Please design the arm that holds a front caster out from the frame of an indoor robot. Datum: the caster's swivel axis, at the top of its plate.

- Caster plate 66 mm across the robot by 80 mm along it, four M6 screws from below on 48 by 60 mm. The wheel trails 25 mm.
- The frame rail, 25 mm square steel tube, runs fore and aft. Its near face is 66.5 mm inboard, its underside 27 mm up.
- A cover plate lies 52 mm up; the outer skin is 80 mm outboard.

Cables up to 7 mm thick must cross above the caster, shielded from it, and leave toward the rear through three bought grommets for 14 mm holes. Worst load is 1,200 N up through the wheel. The same piece should serve left and right; 80 a year.

A flat arm would carry the caster but leave the cables bare. A channel does both jobs, so I bend 6 mm S235 into a U that opens upward: 110 mm wide outside, 49 mm high, which stays 3 mm under the cover plate. The cables lie in the trough with steel between them and the wheel.

The floor takes the caster in four M6 threads, so no nuts sit among the cables. It ends 36.5 mm outboard of the swivel, just past the caster's plate.

The ends of the legs are welded to the rail's side, where they overlap it by 22 mm. With the wheel trailing inward or outward, the lever is at most 91.5 mm: 110 N m, or about 113 MPa in the two 6 by 22 mm leg ends. Trailing at 45 degrees is worse, as the wheel then stands 17.7 mm nearer one leg, which takes 67% of the load: 804 N at 84.2 mm is 68 N m, or about 140 MPa in that one leg end. S235 yields at 235 MPa, so it holds.

The three 14 mm holes go through both legs. Turned by half a turn, the same piece fits the other side, and the grommets go in whichever leg is at the rear.

The model, in FreeCAD:

```python
"""Caster bridge. A trough over a front caster; the ends of its legs are welded to the side of the rail.

The leads of battery, dock and scanner lie in it, shielded from the caster, and leave by grommets in its rear leg."""

import FreeCAD as App
import Part
from FreeCAD import Vector

BRACKET_T = 6
TUBE = 25
RAIL_X = 136
GEAR_FACE = 192
BOGIE_X = GEAR_FACE + BRACKET_T / 2
CASTER_XS = (215, BOGIE_X)
CASTER_H = 100
CASTER_HOLES = (48, 60)
BRIDGE_SPAN, BRIDGE_L, BRIDGE_H, BRIDGE_BEND = 110, 103, 49, 8
BRIDGE_HOLE_XS, BRIDGE_HOLE_Z = (170, 200, 230), 133
GROMMET_D = 14
SIDES = (1, -1)


def corners(length, width):
    return [(sx * length / 2, sy * width / 2) for sx in SIDES for sy in SIDES]


def fillet_bends(shape, y, z, radius):
    """Rounds the two lengthwise edges at -y and y, at height z."""
    edges = [e for e in shape.Edges
             if e.BoundBox.XLength > BRIDGE_L / 2
             and abs(abs(e.CenterOfMass.y) - y) < 0.01
             and abs(e.CenterOfMass.z - z) < 0.01]
    return shape.makeFillet(radius, edges)


BRIDGE_ROOT = RAIL_X + TUBE / 2 - CASTER_XS[0]
BRIDGE_HOLES = [(x - CASTER_XS[0], BRIDGE_HOLE_Z - CASTER_H) for x in BRIDGE_HOLE_XS]

half = BRIDGE_SPAN / 2
inner = half - BRACKET_T
section = [(-half, BRIDGE_H), (-half, 0), (half, 0), (half, BRIDGE_H),
           (inner, BRIDGE_H), (inner, BRACKET_T), (-inner, BRACKET_T), (-inner, BRIDGE_H)]
wire = Part.makePolygon([Vector(BRIDGE_ROOT, y, z) for y, z in section + section[:1]])
bridge = Part.Face(wire).extrude(Vector(BRIDGE_L, 0, 0))
bridge = fillet_bends(bridge, half, 0, BRIDGE_BEND + BRACKET_T)
bridge = fillet_bends(bridge, inner, BRACKET_T, BRIDGE_BEND)

holes = [Part.makeCylinder(6 / 2, BRACKET_T + 2, Vector(x, y, -1)) for x, y in corners(*CASTER_HOLES)]
holes += [Part.makeCylinder(GROMMET_D / 2, BRIDGE_SPAN + 2, Vector(x, -half - 1, z), Vector(0, 1, 0))
          for x, z in BRIDGE_HOLES]

result = bridge.cut(holes)
Part.show(result)
```
